On the turret of a welding robot the cables cross a steel tray, and they need a cover against spatter and knocks. Origin: swing axis and mounting face; x forward, y left.

The tray's top is at z 231. The part to cover runs from x −150 to −10 and from y −198 to −78. M5 nuts sit in the tray at (−21, −112), (−139, −100) and (−119, −169). A 36 mm cable sleeve leaves forward at y −164, its centre at z 250; its clip at x −38 reaches z 270. Loose wires come in from the turret's middle across y −78, up to 60 mm wide and 30 high, centred on x −68. When the arm leans right back, its conduit comes down to about z 290 over x −130 and may sag a little. No load except a careless boot. Volume is 2,000 a year.

Spatter rules out a plastic shell, and 2,000 a year pays for a die. The hood is a pressure die casting in A380, an open shell with 3.5 mm walls that comes off its core without slides.

The clip needs height at the front, the conduit needs room at the rear. So the top stands about 50 mm over the tray in front and slopes down by 8° to about 30. Over x −130 it is then at z 264, with some 26 mm to the conduit; a level top would leave 8.

Two arches open at the rim, so the hood drops over cables that are already laid. The front one is 44 mm wide and 42 high and clears the sleeve by about 4 mm. The side one is 64 × 35 for the wires.

Three wells, 9.5 mm wide, sink the M5 heads to a 5 mm floor, so short screws do. The holes are drilled in a jig, then the hood is powder coated.

CAD program (build123d, mm):

```python
"""Cable hood."""

import math
from collections import namedtuple
from build123d import *

UP = (0, 0, 1)
FRONT = (1, 0, 0)
LEFT = (0, 1, 0)
Holes = namedtuple("Holes", "name out at d depth tapped blind seat", defaults=(False, False, None))
Bore = namedtuple("Bore", "name out at steps fits", defaults=((),))


def polar(radius, angle, centre=(0, 0)):
    return centre[0] + radius * math.cos(math.radians(angle)), centre[1] + radius * math.sin(math.radians(angle))


def oblong(x0, x1, y0, y1, r):
    """An outline is a list of circles (x, y, radius), anticlockwise, joined by tangents; a negative radius is hollow."""
    return [(x1 - r, y0 + r, r), (x1 - r, y1 - r, r), (x0 + r, y1 - r, r), (x0 + r, y0 + r, r)]


def at_z(z, points):
    return [(x, y, z) for x, y in points]


DRAFT, SHUT_OFF = 2, 5  # of walls; of faces on which the halves of a die shut
LEAD_IN = 0.5
GAS_THREAD = 16.662  # G 3/8
PITCH = {3: 0.5, 4: 0.7, 5: 0.8, 6: 1, 8: 1.25, 10: 1.5, 12: 1.75, 16: 2, GAS_THREAD: 1.337}
CLEAR = {3: 3.4, 4: 4.5, 5: 5.5, 6: 6.6, 8: 9, 10: 11, 12: 13.5, 16: 18}
TURRET_PAD = 228
PLATE_T = 3
SLEEVE_D = 36  # the grey harness sleeve
HOOD, HOOD_H = [(-22, -186, 12), (-22, -100, 12), (-128, -100, 22), (-94, -147, 50)], 51
HOOD_SLOPE = 8  # down to the rear, where the lower arm comes over it
HOOD_SCREWS = [(-21, -112), (-139, -100), (-119, -169)]


def tangent_points(circles):
    """For each circle of an outline: where the tangent arrives, the middle of its arc, and where the next one leaves."""
    normals = []
    for (x0, y0, r0), (x1, y1, r1) in zip(circles, circles[1:] + circles[:1]):
        normals.append(math.degrees(math.atan2(y1 - y0, x1 - x0) - math.acos((r0 - r1) / math.hypot(x1 - x0, y1 - y0))))
    arcs = []
    for (x, y, r), arrive, leave in zip(circles, normals[-1:] + normals, normals):
        turn = (leave - arrive) % 360 if r > 0 else -((arrive - leave) % 360)
        arcs.append([polar(r, arrive + part * turn, (x, y)) for part in (0, 0.5, 1)])
    return arcs


def outline(circles, plane=Plane.XY, inset=0):
    """The face inside an outline of circles and tangents."""
    circles = [(x, y, r - inset) for x, y, r in circles]
    if len(circles) == 1:
        return plane * Face(Wire.make_circle(circles[0][2], Plane((*circles[0][:2], 0))))
    arcs, edges = tangent_points(circles), []
    for arc, following in zip(arcs, arcs[1:] + arcs[:1]):
        edges += [Edge.make_three_point_arc(*arc), Edge.make_line(arc[2], following[0])]
    return plane * Face(Wire(edges))


def polygon(points, plane=Plane.XY):
    return plane * Face(Wire.make_polygon(points))


def pad(circles, plane, start, end, widest=None, draft=DRAFT, edge=(0, 0), inset=0):
    """An outline raised from start to end over a plane, drafted away from the level "widest", with rounded edges at its ends."""
    widest = start if widest is None else widest
    levels = [start, widest, end] if min(start, end) < widest < max(start, end) else [start, end]
    solid = Solid.make_loft([outline(circles, plane.offset(h), inset + abs(h - widest) * math.tan(math.radians(draft))).outer_wire() for h in levels], ruled=True)
    for level, radius in zip((start, end), edge):
        if radius:
            solid = solid.fillet(radius, edges_on(solid, plane.offset(level)))
    return solid


def edges_on(shape, plane):
    return [e for e in shape.edges() if all(abs(plane.to_local_coords(e @ t).Z) < 1e-3 for t in (0, 0.5, 1))]


def frame(at, out, x=None):
    """The place whose z points along out."""
    return Plane(at, x_dir=x or (LEFT if abs(out[0]) == 1 else FRONT), z_dir=out).location


def spun(points):
    """A solid of revolution about z, from (radius, z) points."""
    points = [p for p, before in zip(points, points[-1:] + points) if math.dist(p, before) > 1e-6]
    return Solid.revolve(polygon(points, Plane.XZ), 360, Axis.Z)


def tap_drill(d):
    return round(20 * (d - PITCH[d])) / 20


def drilled_depth(holes):
    """A blind thread's core hole runs on for two and a half pitches."""
    return holes.depth + (2.5 * PITCH[holes.d] if holes.tapped and holes.blind else 0)


def hole_tool(holes):
    r, core = holes.d / 2, (tap_drill(holes.d) if holes.tapped else holes.d) / 2
    top = [(0, holes.seat[1]), (holes.seat[0] / 2, holes.seat[1]), (holes.seat[0] / 2, 0), (r, 0)] if holes.seat else [(0, 0.5), (r, 0.5)]
    floor = -drilled_depth(holes)
    end = [(core, -holes.depth), (core, floor), (0, floor - core * math.tan(math.radians(31 if any(word in holes.name for word in ("dowel", "head room", "S grease")) else 20)))] if holes.blind else [(0, floor)]
    return spun([*top, (r, -holes.depth), *end])


def bore_tool(bore):
    points, level = [], 0
    for d, depth in bore.steps:
        points += [(d / 2 + LEAD_IN, level), (d / 2, level - LEAD_IN)] if d in bore.fits else [(d / 2, level)]
        points.append((d / 2, level := -depth))
    return spun([(0, 0.5), (points[0][0], 0.5), *points, (0, level)])


def machine(cuts):
    """Cuts bores and holes in the part that is being built."""
    for cut in cuts:
        if isinstance(cut, Bore):
            add(frame(cut.at, cut.out) * bore_tool(cut), mode=Mode.SUBTRACT)
    if holes := [frame(at, cut.out) * tool for cut in cuts if isinstance(cut, Holes) for tool in [hole_tool(cut)] for at in cut.at]:
        add(holes, mode=Mode.SUBTRACT)


def arch(width, height, below):
    return [(width / 2, -below - 1, 1), (0, height - width / 2, width / 2), (-width / 2, -below - 1, 1)]


def tunnel(width, height, below, start, end, place):
    """An arch that stands on the plane of a place and runs along its x."""
    with BuildPart() as form:
        extrude(outline(arch(width, height, below), Plane.YZ.offset(start)), end - start)
        add(pad(oblong(start, end, -width, width, 8), Plane.XY, -below, height + 1, draft=SHUT_OFF), mode=Mode.INTERSECT)
    return place * form.part


TRAY_TOP = TURRET_PAD + PLATE_T
HOOD_HOLES = Holes("screw holes", UP, at_z(TRAY_TOP + 5, HOOD_SCREWS), CLEAR[5], 5)


def hood_outside(inset=0):
    top = Plane(Pos(0, 0, TRAY_TOP + HOOD_H - inset) * Rot(0, -HOOD_SLOPE, 0))
    with BuildPart() as form:
        loft([outline(HOOD, Plane.XY.offset(TRAY_TOP - inset), inset), outline(HOOD, top, inset + 3.2)], ruled=True)
        fillet(edges_on(form.part, top), 7 - inset)
    return form.part


def hood_form():
    with BuildPart() as hollow:
        add(hood_outside(3.5))
        add([pad([(*at, 7.5)], Plane.XY, TRAY_TOP - 4, TRAY_TOP + HOOD_H, draft=-2) for at in HOOD_SCREWS], mode=Mode.SUBTRACT)
    with BuildPart() as form:
        add(hood_outside())
        add(hollow.part, mode=Mode.SUBTRACT)
        add(tunnel(SLEEVE_D + 8, SLEEVE_D + 6, 1, -16, 16, Pos(-10, -164, TRAY_TOP)), mode=Mode.SUBTRACT)
        add(tunnel(64, 35, 1, -20, 20, Pos(-68, -84, TRAY_TOP) * Rot(0, 0, 90)), mode=Mode.SUBTRACT)
        add([pad([(x, y, 4.75)], Plane.XY, z, TRAY_TOP + HOOD_H + 1, draft=-1.5) for x, y, z in HOOD_HOLES.at], mode=Mode.SUBTRACT)
    return form.part


with BuildPart() as hood:
    add(hood_form())
    machine([HOOD_HOLES])

result = hood.part
```
